The trunk drives are bought screw actuators with more stroke than is safe for the child. We need a stop inside the tube that ends the inward stroke 19.5 mm before home.

The tube is square, 10.4 mm inside. Measured from its motor end, the nut's rear face is at 0.5 mm when home. The nut is 9.6 mm square and doesn't turn. A 4 mm lead screw spins along the tube's axis. One wall carries a position strip, 6 mm wide and 0.2 mm thick, that must not be rubbed or glued. The stalled drive presses the nut on the stop with 62 N. Four drives in each suit need one, 40 a year, fitted while the actuator is open.

The stop fills the tube behind the nut. It is 20 mm long, so the nut meets it 19.5 mm from home.

It is a 9.8 mm square block, set against the wall opposite the position strip. Between those two walls all the clearance, 0.6 mm, then lies on the strip's side, and glue goes only on the other walls. A 5 mm bore leaves 0.5 mm round the spinning screw.

About 70 mm² of the block faces the nut, so 62 N presses it with 0.9 MPa. PLA bears that easily, and 40 a year suit a printer. It is printed upright, so the nut pushes the layers together and can't peel them apart. The load also goes straight through to the motor end, so the glue only keeps the block in place.

CAD program (FreeCAD, mm):

```python
"""Stroke sleeve. It lies on the tube's wall at -x, opposite the position strip.
z runs along the tube from the actuator's rear eye, so the tube's motor end is at z = 32."""

import FreeCAD as App
import Part
from FreeCAD import Vector

TUBE_BORE = 10.4
TUBE_FROM = 32
SLEEVE_L = 20
SLEEVE_BORE = 5
SLEEVE_CLEAR = 0.6

side = TUBE_BORE - SLEEVE_CLEAR
sleeve = Part.makeBox(side, side, SLEEVE_L, Vector(-TUBE_BORE / 2, -side / 2, TUBE_FROM))
bore = Part.makeCylinder(SLEEVE_BORE / 2, SLEEVE_L, Vector(0, 0, TUBE_FROM))

result = sleeve.cut(bore)
Part.show(result)
```
